A folding propeller's two blades swing on bosses that stand up from a yoke. We need the upper plate that closes this yoke and supports the bosses' free ends.

From the rotor axis, the bosses are 23.5 mm out on either side, 6 mm in diameter, with an M3 thread in each top. Two more M3 screws, 6 mm either side of the axis on the same line, go down through the yoke into the motor. All have button heads 5.7 mm across. The yoke's middle and the boss tops are level. The motor's shaft ends 2.6 mm below them. Round each boss a 10 mm wave washer pushes up on the plate with 20 N.

At 7,000 rpm each blade pulls outward with 390 N, half of it on this plate. Balance matters, and so does weight. It flies outdoors; 1,800 are wanted a year.

Both blades pull on this plate in opposite directions, so it is a tension strap between two holes. A flat part suits that: 2 mm 7075 aluminium, cut by laser and anodised.

The outline follows the hardware. A 10 mm radius in the middle covers the two hub screws' heads, which reach 8.9 mm out. The tips have 5.5 mm radius, so that the 10 mm wave washers bear fully. Straight tangents join them. Four 3.2 mm holes pass the screws. The shaft ends below the plate, so the middle stays closed.

A window on each side takes out weight and leaves two strips about 3.6 mm wide. With 195 N on 2 x 3.6 x 2 mm the stress is some 14 MPa, far below what 7075 bears. The shape is the same on both sides of the axis, so the plate adds no imbalance of its own.

The part in build123d (millimetres):

```python
"""Yoke cap."""

import math
from build123d import *

FINE_M3 = 3.2
BLADE_PIVOT = 23.5
PROP_SCREWS = 12
YOKE_T = 2
YOKE_HUB_R = 10
YOKE_TIP_R = 5.5
YOKE_WINDOW = (10, 17.5, 9, 6.4)


def polar(r, angle, centre=(0, 0)):
    return centre[0] + r * math.cos(math.radians(angle)), centre[1] + r * math.sin(math.radians(angle))


def outline(points, radius=0):
    with BuildSketch() as s:
        Polygon(*points, align=None)
        if radius:
            fillet(s.vertices(), radius)
    face = s.sketch.face()
    return face if face.normal_at().Z > 0 else -face


def trapezoid(inner, outer, inner_w, outer_w, radius=0):
    return outline([(inner, -inner_w / 2), (outer, -outer_w / 2), (outer, outer_w / 2), (inner, inner_w / 2)], radius)


def lever(r0, r1, length):
    """Two circles on the x axis and the tangents between them."""
    turn = math.degrees(math.acos((r0 - r1) / length))
    a, b = polar(r0, turn), polar(r1, turn, (length, 0))
    with BuildSketch() as s:
        with BuildLine():
            ThreePointArc(a, (-r0, 0), (a[0], -a[1]))
            Line((a[0], -a[1]), (b[0], -b[1]))
            ThreePointArc((b[0], -b[1]), (length + r1, 0), b)
            Line(b, a)
        make_face()
    return s.sketch.face()


def yoke_outline():
    with BuildSketch() as s:
        with PolarLocations(0, 2):
            add(lever(YOKE_HUB_R, YOKE_TIP_R, BLADE_PIVOT))
    return s.sketch


def yoke_windows():
    with BuildSketch() as s:
        with PolarLocations(0, 2):
            add(trapezoid(*YOKE_WINDOW, 1.7))
    return s.sketch


with BuildPart() as p:
    with BuildSketch():
        add(yoke_outline())
        add(yoke_windows(), mode=Mode.SUBTRACT)
    extrude(amount=YOKE_T)
    with GridLocations(PROP_SCREWS, 0, 2, 1):
        Hole(FINE_M3 / 2)
    with GridLocations(2 * BLADE_PIVOT, 0, 2, 1):
        Hole(FINE_M3 / 2)

result = p.part
```
